This gear turns the shaft of a cleaning pad, as the last stage of its drive. Heights are from the upper face of the shaft's lower bearing.

- Ratio 5 : 1 from an acetal pinion of 17 teeth, module 0.8, 20° pressure angle. Centre distance 40.8; its teeth stand from 0.8 to 7.6.
- Shaft: four flats 8.4 across, corners on a 10 mm circle. The flats end at 8.0 under a round shoulder.
- Lower bearing: inner ring 10.6 outside diameter, outer ring 13.6 inside. The gear must not slide down the shaft, nor touch the outer ring.
- Case: floor at 0, wall at radius 36.3, a plate at 7.7 with a 16.3 hole round the shaft.
- Torque 1 N m steady, 2 N m at peak, both ways, at 29 rpm; greased.
- 100,000 a year.

Five times 17 gives 85 teeth and a pitch diameter of 68 mm; the tips clear the case wall by 1.5 mm. At 2 N m the teeth carry 2 / 0.034 = 59 N. Over the 5.9 mm that meshes, that is about 28 MPa at the root, which glass-filled nylon bears easily. It can be moulded with its teeth finished, so nothing is cut afterwards.

A solid disc would shrink unevenly, so I use a rim 2.3 mm thick under the teeth, eight spokes 2.6 mm wide and a 14.8 mm hub. The hub is 7.3 mm tall, to spread the torque over the flats, and its top enters the hole in the plate.

The bore is 0.08 mm tight on the flats, so the gear doesn't rattle when the drive reverses. Below, a nose of 12.4 mm diameter ends 0.1 mm over the bearing. It covers the inner ring, which traps the gear against the shaft's shoulder, and stays inside the outer ring.

The model, in build123d:

```python
"""Output gear. The upper face of the shaft's lower bearing, from which the brief counts heights, lies at Z = 23 (Z_FLOOR)."""

import math
from build123d import *

WALL = 2.0
DRAFT = 0.6
Z_BASE = 21.0
Z_FLOOR = Z_BASE + WALL


def polar(radius, degrees, x=0.0, y=0.0):
    return (x + radius * math.cos(math.radians(degrees)), y + radius * math.sin(math.radians(degrees)))


SPUR_MODULE = 0.8
GEAR_TEETH = 85
PRESSURE_ANGLE = 20
Z_GEAR, GEAR_FACE, GEAR_HUB, GEAR_SPOKES = 23.7, 6.0, 7.3, 8
GEAR_NOSE_D, Z_GEAR_NOSE = 12.4, Z_FLOOR + 0.1  # the lower bearing's inner ring traps the gear by this nose
SHAFT_COLLAR_D = 10.0
SHAFT_FLATS = 8.4
UP = (Align.CENTER, Align.CENTER, Align.MIN)


def level(z):
    return Plane.XY.offset(z)


def gear_outline(module, teeth, thinned, z):
    """Involute teeth, the first on +X."""
    pitch, angle = module * teeth / 2, math.radians(PRESSURE_ANGLE)
    base, tip, root = pitch * math.cos(angle), pitch + module, pitch - 1.25 * module

    def flank(radius, tooth, side):
        roll = math.acos(min(base / radius, 1))
        half = (math.pi * module / 2 - thinned) / (2 * pitch) + math.tan(angle) - angle - math.tan(roll) + roll
        return polar(radius, 360 * tooth / teeth + side * math.degrees(half))

    edges = []
    for k in range(teeth):
        for side in (-1, 1):
            edges.append(Edge.make_three_point_arc(*(flank(r, k, side) for r in (max(base, root), pitch, tip))))
            if base > root:
                edges.append(Edge.make_line(flank(root, k, side), flank(base, k, side)))
        edges += [Edge.make_line(flank(tip, k, -1), flank(tip, k, 1)), Edge.make_line(flank(root, k, 1), flank(root, k + 1, -1))]
    with BuildSketch(level(z)) as sketch:
        make_face(edges)
    return sketch.sketch


def drafted(places, d, z_root, z_tip, mode=Mode.ADD):
    """Round bosses, or cored holes: d across at the root, narrowing toward the tip."""
    height = abs(z_tip - z_root)
    radii = (d / 2, d / 2 - height * math.tan(math.radians(DRAFT)))
    with Locations(*[(x, y, min(z_root, z_tip)) for x, y in places]):
        Cone(*(radii if z_tip > z_root else radii[::-1]), height, align=UP, mode=mode)


rim_r, hub_r = SPUR_MODULE * GEAR_TEETH / 2 - 3.3, SHAFT_COLLAR_D / 2 + 2.4
with BuildPart() as gear:
    extrude(gear_outline(SPUR_MODULE, GEAR_TEETH, 0.07, Z_GEAR), GEAR_FACE)
    drafted([(0, 0)], 2 * rim_r, Z_GEAR + GEAR_FACE, Z_GEAR, Mode.SUBTRACT)
    with BuildSketch(level(Z_GEAR)):
        with PolarLocations((hub_r + rim_r) / 2, GEAR_SPOKES):
            Rectangle(rim_r - hub_r + 2, 2.6)
    extrude(amount=GEAR_FACE, taper=DRAFT)
    drafted([(0, 0)], 2 * hub_r, Z_GEAR, Z_GEAR + GEAR_HUB)
    drafted([(0, 0)], GEAR_NOSE_D, Z_GEAR, Z_GEAR_NOSE)
    with BuildSketch(level(Z_GEAR + GEAR_HUB)):  # 0.08 tight on the shaft's four flats
        Circle(SHAFT_COLLAR_D / 2 - 0.04)
        Rectangle(SHAFT_FLATS - 0.08, SHAFT_FLATS - 0.08, mode=Mode.INTERSECT)
    extrude(amount=Z_GEAR_NOSE - Z_GEAR - GEAR_HUB, mode=Mode.SUBTRACT)
    chamfer(gear.faces().sort_by(Axis.Z)[-1].inner_wires()[0].edges(), 0.3)

result = gear.part
```
